- Top of a plug-in battery for a small drone. It closes the case for good and holds the pack, about 40 g, in the aircraft.
- Datum: centreline x 0, front end y 0, pack's top face z 0 (mm).
- Tray below: 32 wide, 73 long, rounded at the tail, walls 1.2 thick, rim at z −1.3. On the rim stands a ridge 0.6 wide and 0.3 high, which the weld melts. At the tail, rim and ridge are notched from x −7.5 to 7.5, down to z −4.1.
- Cell: top at z −5.05, from y 19.3 to 67.3. A charger that warms up lies ahead of it, y 1.5 to 17.6.
- The pack slides in toward −y. The aircraft's tail wall crosses above it from y 65.1 to 66.4 at the centreline, with its lower edge at z 0.3.
- That wall has a notch from x 9.75 to 11.85, up to z 1.7. The pack must go in only one way up.
- The owner frees it with finger and thumb at the tail, many times over.
- Dry use; 200,000 a year.

One ABS moulding makes lid, latch and key, so the pack needs no spring or catch of its own.

**Joint.** A 1.2 mm plate with a flat edge is welded ultrasonically to the tray. A lip inside the tray's walls, with 0.1 mm of play, places it first.

**Latch.** Two slots free a tongue 14 mm wide and 1.8 mm thick, rooted at y 51.5. Its barb stands 1.1 mm high, 0.8 mm of it behind the tail wall, with 0.4 mm of play. The barb is 13.2 mm from the root, so passing the wall strains the plastic by 3 × 1.8 × 0.8 / (2 × 13.2²) = 1.2 %, which ABS should stand repeatedly; a cycle test must confirm it. Ribs 2.4 mm deep stiffen the lid ahead of the root, so that the tongue bends and not the plate.

**Key.** A rib 1.2 mm wide and 1.3 mm high runs through the wall's notch. Upside down, it has no way in.

**Other features.** Ridges rising toward the tail give the finger a hold. Four slots let the charger's heat out.

The part in build123d (millimetres):

```python
"""Battery lid, where it sits in the aircraft: the pack's front end is at y -21 and its top face at z 46.5."""

import math
from build123d import *

WALL = 1.3
RIB = 1
DRAFT = 0.75
TAIL_Y = 45.6
VENT_PITCH = 2.8
VENT_W = 1.3
PACK_Y, PACK_Z, PACK_WALL, PACK_LEAD = (-21, 52), (30.25, 46.5), 1.2, 0.8
PACK = [(16, PACK_Y[0], 1.8), (16, PACK_Y[1] - 4.5, 3), (8, PACK_Y[1], 12)]
PACK_KEY, GRIP_Y, GRIP_H = (10.2, 11.4, 1.3), (47, 49, 51), 0.6  # the rib that lets it in one way up: x from, x to, height; ridges for finger and thumb
LATCH_W = 14
LATCH_T = 1.8
LATCH_ROOT = 30.5
LATCH_BARB = 1.1
LATCH_PLAY = 0.6  # the tail wall's bow and lean take 0.2 of it
LATCH_RIBS, LATCH_RIB_H = (LATCH_ROOT - 9, LATCH_ROOT - RIB), 2.4  # across the lid, under the tongue's root
USB_Y = -12.9


def tan(angle):
    return math.tan(math.radians(angle))


def both(half):
    """The whole outline from its +x half."""
    return [*half, *((-p[0], *p[1:]) for p in reversed(half) if p[0])]


def rect(x0, x1, y0, y1, radius=0):
    return [(x0, y0, radius), (x1, y0, radius), (x1, y1, radius), (x0, y1, radius)]


def corners(points):
    """Each corner with the unit ways to its neighbours, and its radius."""
    at = [Vector(p[0], p[1]) for p in points]
    return [(p, (at[k - 1] - p).normalized(), (at[(k + 1) % len(at)] - p).normalized(), (*points[k], 0)[2]) for k, p in enumerate(at)]


def inset(points, by):
    """The outline moved inward."""
    moved = []
    for p, back, on, radius in corners(points):
        a, b = Vector(back.Y, -back.X), Vector(-on.Y, on.X)
        p += (a + b) * (by / (1 + a.dot(b)))
        moved.append((p.X, p.Y, radius and max(radius - math.copysign(1, on.cross(back).Z) * by, 0.25)))
    return moved


def outline(points, z=0, plane=Plane.XY, blended=False):
    """A closed wire with round corners; blended corners run out over their third number instead."""
    turns = []
    for p, back, on, radius in corners(points):
        half = math.radians(back.get_angle(on)) / 2
        run = radius if blended else radius / math.tan(half)
        a, b = p + back * run, p + on * run
        if radius and blended:
            turns.append((a, b, Edge.make_bezier(a, p, b)))
        else:
            turns.append((a, b, radius and Edge.make_three_point_arc(a, p + (back + on).normalized() * (radius / math.sin(half) - radius), b)))
    edges = []
    for (_, b, arc), (a, _, _) in zip(turns, turns[1:] + turns[:1]):
        edges += [*([arc] if arc else []), Edge.make_line(b, a)]
    return Wire(edges).moved(plane.offset(z).location)


def tower(*levels, plane=Plane.XY, ruled=True):
    """A loft through (height, outline) levels."""
    return Solid.make_loft([outline(points, z, plane) for z, points in levels], ruled)


def prism(points, z0, z1, plane=Plane.XY):
    return Solid.extrude(Face(outline(points, z0, plane)), plane.z_dir * (z1 - z0))


def drafted(points, root, tip, draft=DRAFT, plane=Plane.XY):
    """A block that has this outline at its root and narrows to its tip."""
    return tower((root, points), (tip, inset(points, abs(tip - root) * tan(draft))), plane=plane)


def rib(points, root, tip, plane=Plane.XY):
    """A block that has this outline at its tip and widens to its root."""
    return drafted(points, tip, root, -DRAFT, plane)


def box(x0, x1, y0, y1, z0, z1):
    return Solid.make_box(x1 - x0, y1 - y0, z1 - z0, Plane((x0, y0, z0)))


def pair(*solids):
    return [s for solid in solids for s in (solid, solid.mirror(Plane.YZ))]


CUT = Mode.SUBTRACT


def pack_lead(z, way):
    """The chamfer on the pack's nose, at its top (way 1) or bottom (-1)."""
    front = PACK_Y[0]
    return prism([(front + 1.5 * PACK_LEAD, z), (front - 0.3, z), (front - 0.3, z - way * (PACK_LEAD + 0.2))], -20, 20, Plane.YZ)


def grip(y, z, height, half):
    """A ridge across the pack's tail."""
    return drafted(rect(-half, half, y - 0.4, y + 0.4), z + height, z, -8)


rim, top, catch = PACK_Z[1] - PACK_WALL, PACK_Z[1], TAIL_Y - WALL - LATCH_PLAY
with BuildPart() as part:
    add(prism(both(PACK), rim, top))
    add(prism(inset(both(PACK), PACK_WALL + 0.1), rim - 1.2, rim) - prism(inset(both(PACK), PACK_WALL + 1.3), rim - 2, rim))
    add(box(-LATCH_W / 2 - 1, LATCH_W / 2 + 1, LATCH_ROOT, PACK_Y[1] + 1, rim - 2, rim), mode=CUT)
    add(box(-LATCH_W / 2, LATCH_W / 2, LATCH_ROOT - RIB, PACK_Y[1], top - LATCH_T, rim))
    span = PACK[0][0] - PACK_WALL - 0.3
    add([rib(rect(-span, span, y, y + RIB), rim, rim - LATCH_RIB_H) for y in LATCH_RIBS])
    add(pair(*(rib(rect(x - RIB, x, LATCH_RIBS[0] + RIB / 2, LATCH_RIBS[1] + RIB / 2), rim, rim - LATCH_RIB_H) for x in (LATCH_W / 2 - 0.5, 2.5))))
    add(pack_lead(top, 1), mode=CUT)
    add(rib(rect(*PACK_KEY[:2], PACK_Y[0] + 1.6 * PACK_LEAD, TAIL_Y), top, top + PACK_KEY[2]))
    with BuildSketch(Plane.XY.offset(rim)):  # vents over the charger
        with Locations((-8, USB_Y)), GridLocations(VENT_PITCH, 0, 4, 1):
            SlotOverall(9, VENT_W, rotation=90)
    extrude(amount=PACK_WALL, mode=CUT)
    add(pair(box(LATCH_W / 2, LATCH_W / 2 + 1, LATCH_ROOT, PACK_Y[1] + 1, rim - 1, top + 1)), mode=CUT)
    add(prism([(catch - 3, top), (catch, top), (catch, top + LATCH_BARB), (catch - 0.6, top + LATCH_BARB)], -3, 3, Plane.YZ))
    add([grip(y, top, GRIP_H * (k + 1), LATCH_W / 2 - 0.5) for k, y in enumerate(GRIP_Y)])

result = part.part
```
